For a 7.8 kg robotic mower that climbs 35 % on wet grass, 60,000 treads a year have to give each driven wheel its grip, at up to 4.5 N m and for years in the sun. Seen from the tread's middle plane, outwards positive, the plastic wheel is a drum of 82.6 mm radius from -20 to 12.7 mm with twelve keys along it, 3.9 mm wide and 1 mm high, and a wheel cover of 86.2 mm radius has its edge at 15.2 mm. The axle is 100 mm above the ground, and the nearest fixed piece stands 104 mm from it.

EPDM grips, stretches over the drum and stands sun and rain. The bore has 82 mm radius, so it sits with 0.7 % stretch. Twelve keyways stop it creeping: 4.5 N m at 83 mm is 54 N, or 4.5 N on each key.

Lugs 9 mm high reach 100 mm radius as moulded and 100.5 mm once stretched over the drum, which leaves 3.5 mm to the nearest piece. There are 24 in each of two rows, set half a pitch apart, so one meets the ground every 13 mm. They thin towards 1.8 mm at the tip, which lets them bite.

The mould parts in the middle, where the rows meet, and each half draws off its own row along the axle. The lugs have no draft that way, but the rubber yields enough to come free. A 2.5 mm lip turns inwards between the drum's end and the cover's edge, so the tread is trapped there and cannot walk off outwards.

CAD program (FreeCAD, mm):

```python
"""Tread."""

import FreeCAD as App
import Part
from FreeCAD import Vector

TREAD_W = 40
TREAD_R = 91
RIM_R = 86.5
LUG_R = 100
CORE_R = 82
TREAD_LIP = 2.5
LUGS, LUG_ROOT, LUG_TIP = 24, 3.2, 1.8
FACE_EDGE_Z = 15.2
TREAD_KEYS = 12
Z = Vector(0, 0, 1)


def polygon(points):
    """A flat face with the given corners."""
    corners = [Vector(*p) for p in points]
    return Part.Face(Part.makePolygon(corners + corners[:1]))


def turned(profile):
    """A profile (radius, z) turned about z."""
    return polygon([(r, 0, z) for r, z in profile]).revolve(Vector(0, 0, 0), Z, 360)


def polar(shape, count, start_angle=0):
    """Copies of a shape, evenly spaced about z."""
    return [shape.rotated(Vector(0, 0, 0), Z, start_angle + i * 360 / count) for i in range(count)]


half, seat = TREAD_W / 2, FACE_EDGE_Z - TREAD_LIP

# lug: its outline from above, trimmed to its outline from the side
root_r = TREAD_R - 0.5
widths = [(root_r, LUG_ROOT + 1), (TREAD_R + 2, LUG_ROOT - 0.5), (LUG_R - 2, LUG_TIP + 0.2), (LUG_R, LUG_TIP)]
plan = polygon([(r, -t / 2, 0) for r, t in widths] + [(r, t / 2, 0) for r, t in reversed(widths)])
side = polygon([(r, -LUG_ROOT, z) for r, z in
                ((root_r, 0), (LUG_R, 0), (LUG_R, half - 2), (LUG_R - 2, half), (root_r, half))])
lug = plan.extrude(Vector(0, 0, half)).common(side.extrude(Vector(0, 2 * LUG_ROOT, 0)))

tread = turned([(CORE_R, 0.8 - half), (CORE_R + 0.8, -half), (TREAD_R, -half), (TREAD_R, half), (RIM_R, half), (RIM_R, FACE_EDGE_Z),
                (CORE_R - TREAD_LIP, FACE_EDGE_Z), (CORE_R - TREAD_LIP, seat), (CORE_R, seat)])  # the lip between wheel and face
tread = tread.multiFuse(polar(lug, LUGS) + polar(lug.mirror(Vector(0, 0, 0), Z), LUGS, 180 / LUGS))

key = Part.makeBox(3.4, 4, TREAD_W, Vector(CORE_R - 3.4 / 2, -2, seat - TREAD_W))
tread = tread.cut(polar(key, TREAD_KEYS))  # keyways

result = tread.removeSplitter()
Part.show(result)
```
